- Hangs through the middle of a weight stack and lifts whichever weights the user has pinned.
- Datum: underside of the lowest plate. There are eight plates, 40 mm thick, and a top weight above them. The bores are 27 mm. A groove 24 mm wide and 16 mm high in each underside takes the selector pin or, in the top weight, the cross pin.
- Selector pin: 10 mm, lying on the plate below the chosen one. A 4 mm key stands up from it to 14.5 mm above that surface as it goes in. Once the pin is turned, the key must catch behind this part's wall, 9.5 mm from the pin's axis.
- The piled plates may stand 3 mm high or low.
- An 8 mm cross pin, welded in at height 332, carries the top weight.
- The lifting fork spans 25 mm, with a 15 mm sleeve across at height 380.
- A soft tip plugs into the lower end.
- Full load 472 N; 20,000 a year.

A round 25 x 2 mm S235 tube fits the fork and leaves 1 mm all round in the plates' bores. It runs from 20 mm below the datum to 394 mm above.

Eight slots, 40 mm apart, go through both walls. Each is 11 mm wide, so the pin passes but the turned key does not, since it reaches 9.5 mm from the axis against a half width of 5.5 mm. Each is 20 mm high, from 2 mm below the plate's underside to 18 mm above. The upright key then has just over 3 mm above it, enough for a pile that stands 3 mm high. On a pile 3 mm low, the pin rides up 1 mm to enter.

Strength is no concern: about 76 mm² remains beside the sleeve's hole, the weakest section, so 472 N gives 6 MPa.

The cross pin's hole is 8.2 mm and the sleeve's 15.5 mm. The tube is sawn, milled and drilled. The cross pin, 50 mm long, is then pushed through until 12.5 mm stands out on each side, and welded where it leaves the wall, and only after that are the two powder-coated, as a coat in the hole would take up the pin's 0.2 mm of play and spoil the weld.

The model, in CadQuery:

```python
"""Selector tube."""

import cadquery as cq

BAR = (25, 2)
ROD = 8
ROD_HOLE = 8.2
PLAY = 0.5
BEARING = (15, 35, 11)
PLATE_H = 40
PLATES = 8
GROOVE = (24, 16)
STACK_H = (PLATES + 1) * PLATE_H
SELECTOR, KEYHOLE = (-20, STACK_H + 34), (11, GROOVE[1] + 4)  # each slot overlaps its groove both ways, for the tolerance of the piled plates
CROSS_PIN_Z = PLATES * PLATE_H + GROOVE[1] - ROD / 2
STACK_BOLT_Z = STACK_H + 20


def length_of(d, wall, length):
    """Straight round tube or rod along z, about its middle."""
    bar = cq.Workplane("XY").circle(d / 2)
    if wall:
        bar = bar.circle(d / 2 - wall)
    return bar.extrude(length / 2, both=True)


def cross_drill(d, z):
    return cq.Workplane("XZ", origin=(0, 0, z)).circle(d / 2).extrude(BAR[0], both=True)


keyholes = (
    cq.Workplane("XZ")
    .pushPoints([(0, k * PLATE_H + GROOVE[1] / 2) for k in range(PLATES)])
    .slot2D(KEYHOLE[1], KEYHOLE[0], 90)
    .extrude(BAR[0], both=True)
)

tube = (
    length_of(*BAR, SELECTOR[1] - SELECTOR[0])
    .translate((0, 0, sum(SELECTOR) / 2))
    .cut(keyholes)
    .cut(cross_drill(ROD_HOLE, CROSS_PIN_Z))
    .cut(cross_drill(BEARING[0] + PLAY, STACK_BOLT_Z))
)

result = tube
```
